A spring-applied brake squeezes its friction disc against a fixed counter-face, which is your part.

Work from the magnet's pole face, z = 0, on the shaft axis, angles from +x. Three tubular pillars, 6 outside, end at z = 8.3 on a 77 circle at 30, 150 and 270°. M3 screws run through them into the magnet and must hold your part down. The motor's winding begins at z = 11.8, and nothing may touch it, screw heads included. The disc's lining runs between diameters 60 and 70 and presses with 420 N; half of the brake's 12.3 N m goes into your part. The disc also has a hub sleeve 46.5 in diameter that passes through and turns at 5000 rpm. The housing's bore is 88. Power and sensor leads cross at the top, 38 to 42 above the axis, within 9.2 to each side. We build 6,000 brakes a year.

Only 3.5 mm lies between pillars and winding, so the plate is 2.8 thick and the screw heads have to sink into it. Three 90° countersinks, 6.72 across, take them flush and leave 0.7 of air. The cones also centre the plate on its screws, so it adds little play under torque.

The bore is 50, which clears the turning sleeve by about 1.7 a side and still supports the whole lining. Outside it is 86, to carry metal round the pillars with 1 mm to the housing. The leads get a channel 22 wide whose floor is 35.5 from the axis, just beyond the lining's edge.

S235 is enough for a friction face that mostly holds at rest. The flat outline is pierced and blanked from 3 mm strip, the screw holes are drilled and countersunk in a jig, and the friction face is ground so that the disc beds evenly. A nitrocarburised, blackened skin guards against rust.

CAD program (CadQuery, mm):

```python
"""Brake plate. Here z = 0 is its friction face, which lies at z = 8.3 from the magnet's pole face; the countersinks open toward +z, to the winding."""

import math
import cadquery as cq

CLEARANCE = {3: 3.4, 4: 4.5}
PLATE_D = 86
PLATE_T = 2.8
PLATE_BORE = 50
SPACER_CIRCLE = 77
SPACER_ANGLES = (30, 150, 270)
CHANNEL_W, CHANNEL_FLOOR, CHANNEL_R = 22, 35.5, 3.5
COUNTERSINK_D = 6.72


def polar(radius, angle):
    return radius * math.cos(math.radians(angle)), radius * math.sin(math.radians(angle))


SPACERS = [polar(SPACER_CIRCLE / 2, a) for a in SPACER_ANGLES]


def brake_outline(diameter, bore, thickness):
    """A ring with a channel at the top for the motor's leads."""
    channel = (
        cq.Workplane("XY")
        .center(0, CHANNEL_FLOOR + diameter / 2)
        .rect(CHANNEL_W, diameter)
        .extrude(thickness)
        .edges("|Z")
        .fillet(CHANNEL_R)
    )
    return cq.Workplane("XY").circle(diameter / 2).circle(bore / 2).extrude(thickness).cut(channel)


plate = (
    brake_outline(PLATE_D, PLATE_BORE, PLATE_T)
    .faces(">Z")
    .workplane(origin=(0, 0, PLATE_T))
    .pushPoints(SPACERS)
    .cskHole(CLEARANCE[3], COUNTERSINK_D, 90)
)

result = plate
```
